A micro servo's middle case section, 30,000 a year. Origin at the case's centre, Z from the servo's underside, all in mm.

It joins the cover at Z 7.7 and the lid at Z 17.7, both 23×12. The cover's walls are 0.8 thick, with a column of radius 1.4 round each screw. The lid has a rebate 17.8×10.6, 2.3 deep. Four 1.2 screws pass through on 20.4×9.4.

On Y 0, within 0.02, it seats a 7×2.5 ball bearing (X −5.85, top Z 14.8), a 3.8×1.2 bush (X 0.30, top Z 14.9) and a 4.2 tower (X 5.55, head from Z 16.1).

From below come a 10 motor (X 5.55, face Z 13.6), a 9 potentiometer (X −5.85, top Z 11.7; its key, 1.4 wide, stands out 0.6 towards +X), a board 9.9 wide (top Z 3.1, pressed up by a foam pad) and a 4.8×2.4 grommet (−X end, Z 6.8; its flange inside the wall is 5.6×3.1, 0.7 thick).

Wheels turn round the bush (radius 4.74) and round X 5.90 (4.49, from Z 16.5). A 1.2 lug, radius 4.65, swings round X −5.85 from Z 15.0 to 19.9, under the output wheel (radius 4.70). Stop it 95° either side of −X, at 1.08 N m.

Three seats within 0.02 mm of each other are more than a moulding can promise. I mould the case in PA6-GF30 and then bore the seats, in the same set-up that mills four corner pegs. The pegs fill the lid's rebate with 0.02 mm of play a side, so lid and deck share one datum.

Everything opens along Z: wells for the wheels above, pockets for motor and potentiometer below, each with 0.5° of draft. The mould therefore pulls straight.

The lug meets two posts. At a mean radius of 4.12 mm it pushes with 1.08 / 0.00412 ≈ 262 N on 1.05 × 4.7 mm, or 53 MPa. The posts are solid with the deck and, up to the lid's seam, with the side walls, so only their top 2 mm stand free.

Lips reach 0.9 mm into the cover to locate it. Four fingers run down to Z 3.1, where the board rests against them. The upper part of the grommet's notch is cut into the −X end.

The part in build123d (millimetres):

```python
"""Middle case. With stock: the moulding before its seats and pegs are cut and the tower's boss is faced."""

import math
from build123d import *

LENGTH = 23
WIDTH = 12
CORNER_R = 1
SEAM_EDGE = 0.08
LOWER_SEAM, UPPER_SEAM = 7.7, 17.7
DRAFT = 0.5
WALL = 0.8
LIP_H = 0.9
LIP_PLAY = 0.08
LEAD_IN = 0.2
ROOM_R = 0.45
REBATE = (17.8, 10.6)
REBATE_R = 0.5
PEG, PEG_H, PEG_EDGE, PEG_PLAY = (1.7, 1.2), 2.2, 0.3, 0.02
SCREW_PITCH = (20.4, 9.4)
SCREW_CLEAR = 1.3
COLUMN_R = 1.4
MESHES = [(0.15, 9, 61), (0.2, 12, 44), (0.2, 10, 46), (0.3, 11, 30)]
CENTRES = [module * (pinion + wheel) / 2 for module, pinion, wheel in MESHES]
OUT_X = -5.85
MID_X = OUT_X + CENTRES[3]
FAR_X, MOTOR_X = MID_X + CENTRES[2], MID_X + CENTRES[0]
WHEEL_FACE = (0.6, 0.8, 2.2, 3.6)
PINION_FACE = (1.2, 1.85, 2.55, 3.9)
DECK_BUSH = (3.8, 1.2)
BUSH_EDGE = 0.1
BUSH_PROUD = 0.1
SHIM_PLAY = 0.05
SHIM_GAP = 0.1
DECK_Z = 14.8
GEAR1_Z = DECK_Z + BUSH_PROUD
SHIM_Z = GEAR1_Z + WHEEL_FACE[0] + PINION_FACE[1] + SHIM_PLAY
GEAR2_Z = SHIM_Z - SHIM_GAP - WHEEL_FACE[1]
MID_PIN_Z = GEAR1_Z - DECK_BUSH[1]
WELLS = [(OUT_X, 4.8), (MID_X, 4.85), (FAR_X, 4.7)]  # room for the stop lug and the wheels: x and radius
TOWER_D = 4.2
TOWER_HEAD = (5, 0.4)
TOWER_BOSS_R, TOWER_BOSS_Z = 3.1, GEAR2_Z - TOWER_HEAD[1]
LOWER_BEARING = (2, 7, 2.5)  # MR72: bore, outside, width
RING_T = 0.45
RING_PRESS = 0.03
LOWER_BEARING_Z = DECK_Z - LOWER_BEARING[2]
STOP_AT = 95
LUG_T = 1.2
POST_R = 3.6
POST_T = 3.3
POST_H = 4.9
MOTOR_D = 10
MOTOR_Z = 13.6
MOTOR_ROOF = MOTOR_Z + 0.2
POT_D = 9
POT_Z = 11.7
POT_KEY = (0.6, 1.4)
BOND_GAP = 0.16
CORE_D = 2
CORE_AT = (-0.45, 3.6)
DECK_SEATS = [(OUT_X, LOWER_BEARING_Z, LOWER_BEARING[1] - RING_PRESS), (MID_X, MID_PIN_Z, DECK_BUSH[0]), (MOTOR_X, MOTOR_Z, TOWER_D)]
BOARD_T = 0.8
BOARD_Z = 2.3
BOARD_RIB_X, BOARD_RIB_Y, BOARD_RIB_T = (-8.3, -3.2), 4.3, 0.9
LEAD_Z = 6.8
GROMMET_R = 0.7
GROMMET_NOTCH = (WALL, 4.8, 2.4)
GROMMET_INNER = (0.7, 5.6, 3.1)
ON_BASE = (Align.CENTER, Align.CENTER, Align.MIN)
HANGING = (Align.CENTER, Align.CENTER, Align.MAX)


def level(z):
    return Plane.XY.offset(z)


def lean(height):
    return height * math.tan(math.radians(DRAFT))


def room(inset=0.0, corner=ROOM_R):
    """The case's inside in plan: within the walls, less the four screw columns."""
    half_l, half_w, radius = LENGTH / 2 - WALL - inset, WIDTH / 2 - WALL - inset, COLUMN_R + inset
    with BuildSketch() as plan:
        Rectangle(2 * half_l, 2 * half_w)
        with GridLocations(SCREW_PITCH[0] + 2 * radius, SCREW_PITCH[1] + 2 * radius, 2, 2):
            RectangleRounded(4 * radius, 4 * radius, radius, mode=Mode.SUBTRACT)
        fillet(plan.vertices().filter_by(lambda v: abs(v.X) > half_l - 0.01 or abs(v.Y) > half_w - 0.01), corner - inset)
    return plan.sketch


def pegs(stock):
    """The four corners of a plug that fits the rebate, each with a lead-in."""
    length, width = (size - 2 * PEG_PLAY for size in REBATE)
    with BuildPart() as corners:
        with BuildSketch(level(UPPER_SEAM)):
            RectangleRounded(length + 2 * stock, width + 2 * stock, REBATE_R + stock)
        extrude(amount=PEG_H)
        chamfer(corners.edges().group_by(Axis.Z)[-1], PEG_EDGE + stock)
        with BuildSketch(level(UPPER_SEAM)):
            Rectangle(length - 2 * PEG[0], WIDTH)
            Rectangle(LENGTH, width - 2 * PEG[1])
        extrude(amount=PEG_H, mode=Mode.SUBTRACT)
    return corners.part


def cover_lips():
    """Two rails and two stubs that follow the cover's room, corners included, each with a lead-in."""
    rail_y = POT_D / 2 + BOND_GAP
    with BuildPart() as lips:
        loft([level(LOWER_SEAM - depth) * room(LIP_PLAY + inset) for depth, inset in ((0, 0), (LIP_H - 2 * LEAD_IN, 0), (LIP_H, LEAD_IN))], ruled=True)
        with BuildSketch(level(LOWER_SEAM)):
            with Locations((MID_X, rail_y)):
                Rectangle(LENGTH / 2, WALL, align=(Align.MAX, Align.MIN))
            with Locations((REBATE[0] / 2, WIDTH / 2 - WALL)):
                Rectangle(PEG[1], PEG[1], align=(Align.MAX, Align.MAX))
            mirror(about=Plane.XZ)
            with Locations((MOTOR_X, 0)):
                Circle(MOTOR_D / 2 + BOND_GAP, mode=Mode.SUBTRACT)
        extrude(amount=-LIP_H, dir=(0, 0, 1), mode=Mode.INTERSECT)
    return lips.part


def grommet_seat(step, start):
    """Room for one step of the grommet, which begins at x = start."""
    length, width, height = step
    with BuildPart() as seat:
        with BuildSketch(Plane.YZ.offset(start)):
            with Locations((0, LEAD_Z)):
                RectangleRounded(width, height, GROMMET_R)
        extrude(amount=length)
    return seat.part


stock = 0.0

lip_y, boss_top, post_top = WIDTH / 2 - WALL - LIP_PLAY, TOWER_BOSS_Z + stock, DECK_Z + POST_H

def well(x, radius):
    with BuildSketch(level(DECK_Z)) as plan:
        with Locations((x, 0)):
            Circle(radius)
    return plan.sketch

with BuildPart() as case:
    with BuildSketch(level(LOWER_SEAM)):
        RectangleRounded(LENGTH, WIDTH, CORNER_R)
    extrude(amount=UPPER_SEAM - LOWER_SEAM, taper=DRAFT)
    chamfer(case.edges().group_by(Axis.Z)[0], SEAM_EDGE)
    # pegs that locate the top case, and the wells for the stop lug and the second wheel
    add(pegs(stock))
    for x, radius in WELLS[::2]:
        extrude(well(x, radius), amount=UPPER_SEAM + PEG_H - DECK_Z, taper=-DRAFT, mode=Mode.SUBTRACT)
    # the two posts that the lug meets, solid with the deck and the side walls
    with BuildSketch(level(DECK_Z)):
        with Locations((OUT_X, 0)):
            with Locations(Rot(Z=180 - STOP_AT)):
                with Locations((0, -LUG_T / 2)):
                    Rectangle(WIDTH / 2, POST_T, align=(Align.MIN, Align.MAX))
            Circle(POST_R, mode=Mode.SUBTRACT)
        Rectangle(LENGTH, REBATE[1] - LIP_PLAY, mode=Mode.INTERSECT)
        Rectangle(LENGTH, 2 * (POST_R - LEAD_IN), mode=Mode.SUBTRACT)
        mirror(about=Plane.XZ)
    extrude(amount=post_top - DECK_Z, taper=DRAFT)
    # boss round the tower, and the well for the first and third wheels
    with Locations((MOTOR_X, 0, DECK_Z)):
        Cylinder(TOWER_BOSS_R, boss_top - DECK_Z, align=ON_BASE)
    extrude(well(*WELLS[1]), amount=POST_H, taper=-DRAFT, mode=Mode.SUBTRACT)
    # seats of the lower bearing, the deck bush and the tower, each with a lead-in
    for (x, floor, d), mouth in zip(DECK_SEATS, (DECK_Z, DECK_Z, boss_top)):
        with Locations((x, 0, mouth)):
            Cylinder(d / 2 - stock, mouth - floor - stock / 2, align=HANGING, mode=Mode.SUBTRACT)
            Cone(d / 2, d / 2 + BUSH_EDGE / 2, BUSH_EDGE, align=HANGING, mode=Mode.SUBTRACT)
    with Locations((OUT_X, 0, POT_Z)):
        Cylinder(LOWER_BEARING[1] / 2 - RING_T, DECK_Z - POT_Z, align=ON_BASE, mode=Mode.SUBTRACT)
    # pockets for motor and potentiometer, and two cores between them
    with BuildSketch(level(MOTOR_ROOF)):
        with Locations((MOTOR_X, 0)):
            Circle((MOTOR_D + BOND_GAP) / 2)
        with Locations((CORE_AT[0], CORE_AT[1]), (CORE_AT[0], -CORE_AT[1])):
            Circle(CORE_D / 2)
    extrude(amount=LOWER_SEAM - MOTOR_ROOF, taper=-DRAFT, mode=Mode.SUBTRACT)
    with BuildSketch(level(LOWER_SEAM)):
        grow = BOND_GAP / 2 + lean(POT_Z - LOWER_SEAM)
        with Locations((OUT_X, 0)):
            Circle(POT_D / 2 + grow)
            Rectangle(POT_D / 2 + POT_KEY[0] + grow, POT_KEY[1] + 2 * grow, align=(Align.MIN, Align.CENTER))
    extrude(amount=POT_Z - LOWER_SEAM, taper=DRAFT, mode=Mode.SUBTRACT)
    # lips that locate the cover, and four fingers against which the foam pad presses the board
    add(cover_lips())
    with BuildSketch(level(LOWER_SEAM)):
        with Locations(*[(x, side * (lip_y + BOARD_RIB_Y) / 2) for x in BOARD_RIB_X for side in (1, -1)]):
            Rectangle(BOARD_RIB_T, lip_y - BOARD_RIB_Y)
        add(room(LIP_PLAY), mode=Mode.INTERSECT)  # the two by the screw columns follow the cover's round corners
    extrude(amount=BOARD_Z + BOARD_T - LOWER_SEAM, taper=DRAFT)
    # upper part of the grommet's notch
    add(grommet_seat(GROMMET_NOTCH, -LENGTH / 2), mode=Mode.SUBTRACT)
    with Locations((WALL - LENGTH / 2, 0, LOWER_SEAM)):
        Box(2 * WALL, GROMMET_INNER[1] + 2 * LIP_PLAY, LEAD_Z + GROMMET_INNER[2] / 2 + LIP_PLAY - LOWER_SEAM, align=(Align.MIN, Align.CENTER, Align.MIN), mode=Mode.SUBTRACT)
    with Locations((0, 0, UPPER_SEAM)):
        with GridLocations(*SCREW_PITCH, 2, 2):
            Hole(SCREW_CLEAR / 2)

result = case.part
```
